The motor of a coolant pump is a two-pole, three-phase induction motor for 60 Hz. This part carries the magnetic field through the rotor and holds the bars of the rotor's cage.

- Stator: 60 mm bore, 90 mm long, with 24 slots. The rotor's axis may lie up to 0.1 mm off the stator's.
- Shaft: 20.05 mm across at the seat, with a 22.6 mm collar against the lower end face. The torque passes by the press fit.
- Cage: aluminium, die cast into this part under pressure. Its bars must run from end to end and join a ring at each face, 24 mm inside and 58 mm outside.
- Duty: 4.2 N m at 3,450 rpm, continuous through a shift, with little torque ripple.
- 10,000 motors are built a year.

The field in the rotor changes constantly, so solid steel would heat up with eddy currents. The core is a stack of 180 stamped sheets of M400-50A, 0.5 mm thick, interlocked in the die.

- **Outside:** 59.3 mm, ground true on the shaft. The air gap is 0.35 mm, and 0.25 mm remains if the axes are 0.1 mm apart.
- **Bore:** 20 mm, a 0.05 mm press on the shaft.
- **Slots:** 18, widening outward so that the teeth between them stay about 4 mm wide. No part of a tooth then chokes the field.
- **Closed slots:** 0.8 mm of steel covers each one. It holds the molten aluminium in during casting and leaves a smooth surface to grind.
- **Skew:** the slots twist by 15° over the length, which is 360/24, one stator slot. Each bar so passes the stator's teeth gradually, which smooths the torque.

CAD program (CadQuery, mm):

```python
"""Rotor core."""

from math import cos, radians, sin
import cadquery as cq

CORE_SEAT_D = 20
STATOR_BORE = 60
CORE_L = 90
AIR_GAP = 0.35
BARS = 18
SKEW = 15
BAR_ENDS = [(17, 0.9), (26.3, 2.55)]


def polar(radius, angle):
    return radius * cos(radians(angle)), radius * sin(radians(angle))


def make_ring(outside, bore, length):
    return cq.Workplane("XY").circle(outside / 2).circle(bore / 2).extrude(length)


def rotor_bars():
    (near, small), (far, large) = BAR_ENDS
    root_x, root_y = polar(small, 90 + 180 / BARS)
    tip_x, tip_y = polar(large, 90 + 180 / BARS)
    root_x += near
    tip_x += far
    skewed = (
        cq.Workplane("XY")
        .moveTo(root_x, root_y)
        .lineTo(tip_x, tip_y)
        .threePointArc((far + large, 0), (tip_x, -tip_y))
        .lineTo(root_x, -root_y)
        .threePointArc((near - small, 0), (root_x, root_y))
        .close()
        .twistExtrude(CORE_L, SKEW)
    )
    return [skewed.rotate((0, 0, 0), (0, 0, 1), 360 / BARS * k) for k in range(BARS)]


stock = 0

core = make_ring(STATOR_BORE - 2 * AIR_GAP + stock, CORE_SEAT_D, CORE_L)
for bar in rotor_bars():
    core = core.cut(bar)

result = core
```
